A rotary switch bridges two fixed copper tongues with a pair of identical blades, one on each face. Design the blade.
- The tongues are 3 mm thick and 11 mm wide. Their tips face each other, 14 mm either side of the rotor's axis.
- The pair turns 90° about the middle of its length, and wipes onto both tongues sideways at the end of the turn. It must not butt against them.
- The rotor's slot is 10.25 mm wide at its narrowest. A rib in it, 2.7 mm wide, reaches to 4 mm from the slot's centre line and locates the blade lengthwise.
- A spring 8 mm wide presses the pair together at mid-length with about 27 N, also when no tongue is between them.
- Steel arc plates leave a free radius of 21.5 mm.
- A pair carries 125 A; 10,000 operations, greased.
- 480,000 a year.

Two things shape this blade: 125 A through the pair, and a clean entry onto the tongues.

It is stamped from 2 mm copper, 41 × 10 mm, and silver plated. Each end overlaps its tongue by 20.5 - 14 = 6.5 mm and stays inside the arc plates. A notch 3 mm wide and 1.1 mm deep fits over the rotor's rib. The pair is tightest at its bevelled ends: 2 × 16.3 = 32.6 mm², or 3.8 A/mm².

With the switch open, the spring would close the pair completely. Two embossed pips on each blade, 1.4 mm high, meet those of its partner and hold the gap at 2.8 mm. The tongue then has only 0.2 mm to spread.

Bevels of 18°, 1.1 mm deep, widen the mouth to 2.8 + 2 × 1.1 = 5 mm. The two ends enter by opposite edges, and the partner is the same blade turned over, so both edges are bevelled at both ends.

The part in build123d (millimetres):

```python
"""Knife. Silvered, and wiped with contact grease."""

from math import radians, tan
from build123d import *

KNIFE_L, KNIFE_W, KNIFE_T, KNIFE_BEVEL, PIP_D, PIP_X, PIP_H = 41, 10, 2, 1.1, 2, 7.5, 1.4
BOTH = (1, -1)
ADD = Mode.ADD
CUT = Mode.SUBTRACT


def at_x(x):
    return Plane.YZ.offset(x)


def outline(points, mode=ADD):
    """Sketches a polygon; a third number rounds that corner."""
    face = Face(Wire.make_polygon([p[:2] for p in points]))
    for x, y, *radius in points:
        if radius:
            face = face.fillet_2d(radius[0], [face.vertices().sort_by_distance((x, y, 0))[0]])
    add(face, mode=mode)


KNIFE = [(-KNIFE_L / 2, -KNIFE_W / 2, 2), (KNIFE_L / 2, -KNIFE_W / 2, 2), (KNIFE_L / 2, KNIFE_W / 2, 2), (1.5, KNIFE_W / 2), (1.5, KNIFE_W / 2 - 1.1),
         (-1.5, KNIFE_W / 2 - 1.1), (-1.5, KNIFE_W / 2), (-KNIFE_L / 2, KNIFE_W / 2, 2)]
BEVEL_ANGLE, BEVEL_FROM = 18, 12

with BuildPart() as part:
    with BuildSketch():
        outline(KNIFE)
    extrude(amount=KNIFE_T)
    with BuildSketch(at_x(BEVEL_FROM), at_x(-KNIFE_L)):  # lead-in for the tongue at each end
        for s in BOTH:
            outline([(s * KNIFE_W / 2, KNIFE_T - KNIFE_BEVEL), (s * KNIFE_W / 2, KNIFE_T), (s * (KNIFE_W / 2 - KNIFE_BEVEL / tan(radians(BEVEL_ANGLE))), KNIFE_T)])
    extrude(amount=KNIFE_L - BEVEL_FROM, mode=CUT)
    for z, mode in ((KNIFE_T, ADD), (0, CUT)):  # embossed pips keep a pair apart
        with Locations((PIP_X, 0, z + PIP_H / 2), (-PIP_X, 0, z + PIP_H / 2)):
            Cone(PIP_D / 2 + PIP_H, PIP_D / 2, PIP_H, mode=mode)

result = part.part
```
